A U-shaped box frame carries a vacuum chamber's door and turns by ±0.45° about an upright pin. This is the frame's floor.

Datum: the pin's axis; y toward the chamber, both sides mirrored in x. Sizes in mm.
- A sleeve of 200 passes through at the datum.
- Webs 12 thick and 375 high stand on it: at y = ±129 out to x = 2163; at x = 2169 from y = -195 to 1155; at x = 2356 and 2534 from y = 710 to 1643.
- Cross plates stand at y = 698 (x = 2175 to 2560) and y = 1649 (x = 2330 to 2560).
- A 20 plate, 370 wide at the pin, closes the box.
- Sliding shoes of 200 sit below, at (2025, -35) and (2380, 955).
- If the door jams, a cylinder pushes with 126 kN along y at x = -2410.
- Indoors; one a year.

I cut the whole U in one piece, 5120 x 1850 mm. That wastes the plate between the arms, but no butt weld then lies in the corners where arms and girder meet.

The hard case is a jammed door. The cylinder then bends the girder in plan with up to 126 x 2.41 = 304 kN m. At the pin the sleeve's hole leaves only 95 and 75 mm of plate. Both 20 mm plates and the two webs together have about 292 x 10^6 mm⁴ there, so the edge sees 304 x 10^6 x 186 / 292 x 10^6 = 193 MPa. S355 holds this well; S235 would be near its limit.

The outline follows the webs. Along the arms it stands 20 outside them, as a ledge for the fillets. From girder to arm the inner edge runs on a slant, which widens the root, and the two square inner corners on each side have a radius of 30.

The hole is 200.4, so that the sleeve drops in before welding. The plate is laser-cut and painted with the frame.

CAD program (build123d, mm):

```python
"""Upper bottom plate. The origin lies 1305 from the pin's axis, toward the chamber: the pin is at y = -1305. The underside is z = 0."""

from build123d import *

FIT = 0.4  # play of slots and holes that are welded up
PLATE_T = 20
GIRDER_Y = (-1500, -1130)
KING_Y = -1305
KING_SLEEVE = 200
UPPER_HALF = 2175
ARM_X, ARM_Y, ARM_STEP = (2330, 2560), (-640, 350), -130
STEEL = "structural steel S355"
YELLOW = "#e0c22a paint"
Z = Vector(0, 0, 1)
PIECES = {}


def listed(entry):
    def note(make):
        folder = make.__name__.removeprefix("make_")
        PIECES[folder.replace("_", " ").capitalize()] = entry if "bought" in entry else {"folder": folder, **entry}
        return make

    return note


def made(material, finish, **more):
    return listed({"material": material, "finish": finish, **more})


def both_sides(half):
    return half + [(-x, *rest) for x, *rest in half[::-1]]


def outline(points, cuts=(), holes=()):
    """A sketch through corners (x, y), (x, y, radius) or (x, y, -chamfer), less cut-outs and holes (x, y, d)."""
    with BuildSketch() as sketch:
        Polygon(*[p[:2] for p in points], align=None)
        for x, y, r in (p for p in points if len(p) == 3):
            (fillet if r > 0 else chamfer)(sketch.vertices().sort_by_distance((x, y, 0))[0], abs(r))
        if cuts:
            add([outline(cut) for cut in cuts], mode=Mode.SUBTRACT)
        for d in {h[2] for h in holes}:
            with Locations(*[h[:2] for h in holes if h[2] == d]):
                Circle(d / 2, mode=Mode.SUBTRACT)
    return sketch.sketch


def pad(points, z0, z1, cuts=(), holes=(), mode=Mode.ADD):
    extrude(Pos(0, 0, z0) * outline(points, cuts, holes), amount=z1 - z0, dir=Z, mode=mode)


def plate(points, t, cuts=(), holes=()):
    with BuildPart() as piece:
        pad(points, 0, t, cuts, holes)
    return piece.part


UPPER_PLAN = both_sides([(UPPER_HALF, GIRDER_Y[0]), (UPPER_HALF, -1420), (2260, -1335), (2260, ARM_Y[0], 30), (ARM_X[1], ARM_Y[0]), (ARM_X[1], ARM_Y[1]),
                         (ARM_X[0], ARM_Y[1]), (ARM_X[0], ARM_STEP, 30), (2030, ARM_STEP), (2030, -750), (1620, GIRDER_Y[1])])


@made(STEEL, YELLOW)
def make_upper_bottom_plate():
    return plate(UPPER_PLAN, PLATE_T, holes=[(0, KING_Y, KING_SLEEVE + FIT)])


result = make_upper_bottom_plate()
```
